A ball screw lifts a router's spindle. Its upper bearings need a housing on an aluminium carriage plate, 25 mm thick.

- The screw's axis is upright, 42 mm from the plate. The screw is 25 mm thick below the bearings.
- Two angular contact bearings, 47 mm outside and 14 mm wide each, go in from above. A cap with four M5 screws on a 62 mm circle clamps their outer rings. Its spigot reaches 2 mm in.
- The motor can push or pull with up to 9.2 kN along the screw.
- At the top of the travel, two rubber buffers, 28 mm across, strike the underside, 45 mm either side of the axis and 22 mm from the plate.
- Ball blocks pass 61 mm either side of the axis, and a slide passes 90 mm from the plate.
- The housing must come off and return to the same place.
- 30 a year.

Position matters most: the bore must stand parallel to the plate and exactly 42 mm from it. I mill the block from 6061-T6 and cut the bearing seat and the back in one set-up.

It measures 118 x 84 x 50 mm. That leaves 2 mm to the ball blocks and 6 mm to the slide, and the underside is wide enough for both buffers.

The 47 mm seat is 30 mm deep: 28 mm for the bearings and 2 mm for the cap's spigot. Below it a 38 mm bore leaves a shoulder under the outer ring and clears the screw.

Two 8 mm dowels in the back take the thrust and bring the block back to its place. At 9.2 kN they shear at 9,200 / (2 x 50.3) = 91 MPa. With 10 mm of each dowel in the block, the aluminium sees 9,200 / (2 x 8 x 10) = 58 MPa. Four M8 screws through the full depth take the tilt of 9,200 N x 42 mm = 386 N m. Their heads are sunk, since the slide passes close by.

The part in OpenSCAD (millimetres):

```openscad
// Thrust block. The z axis is the screw's, up from the block's underside; the carriage plate's face lies at y = -42.

$fn = 96;
eps = 0.01;

LEAD_IN = 0.5;
CLEAR_M8 = 9;
DOWEL_SLIP = 8.03;
DOWEL_HOLE = 13;
COUNTERBORE_M8 = [15, 9];  // diameter, depth

SCREW_H = 42;
SUPPORT_W = 118;
SUPPORT_H = 50;
SUPPORT_SCREW_XS = row(2, 92);
SUPPORT_ROWS = row(2, 26);
THRUST_HOLES = ring(62);
THRUST_BEARING = [20, 33, 47, 14];  // bore, shoulder, outer diameter, width
THRUST_DEPTH = 2 + 2 * THRUST_BEARING[3];
THRUST_BORE = 38;

function row(count, pitch, middle = 0) =
    [for (k = [0 : count - 1]) middle + pitch * (k - (count - 1) / 2)];

function ring(d, count = 4, first = 45) =
    [for (k = [0 : count - 1]) let (a = first + 360 * k / count) d / 2 * [cos(a), sin(a)]];

// A hole down from z = 0, open at the top.
module drill(d, depth) {
    translate([0, 0, -depth])
        cylinder(d = d, h = depth + eps);
}

module counterbore(d, head, through) {
    drill(d, through + eps);
    drill(head[0], head[1]);
}

// A bore on the z axis, down from z, with its lead-in.
module seat(d, z, depth) {
    translate([0, 0, z]) {
        drill(d, depth);
        translate([0, 0, -LEAD_IN])
            cylinder(r1 = d / 2, r2 = d / 2 + LEAD_IN + eps, h = LEAD_IN + eps);
    }
}

// Two dowels place a bearing block and take its thrust; four screws hold it down.
module screw_support() {
    difference() {
        translate([-SUPPORT_W / 2, -SCREW_H, 0])
            cube([SUPPORT_W, 2 * SCREW_H, SUPPORT_H]);

        for (x = SUPPORT_SCREW_XS) {
            for (v = SUPPORT_ROWS)
                translate([x, SCREW_H, SUPPORT_H / 2 + v])
                    rotate([-90, 0, 0])
                        counterbore(CLEAR_M8, COUNTERBORE_M8, 2 * SCREW_H);

            translate([x, -SCREW_H, SUPPORT_H / 2])
                rotate([90, 0, 0])
                    drill(DOWEL_SLIP, DOWEL_HOLE);
        }
    }
}

difference() {
    screw_support();

    translate([0, 0, -eps])
        cylinder(d = THRUST_BORE, h = SUPPORT_H + 2 * eps);

    seat(THRUST_BEARING[2], SUPPORT_H, THRUST_DEPTH);

    for (p = THRUST_HOLES)
        translate([p[0], p[1], SUPPORT_H])
            drill(5, 16);
}
```
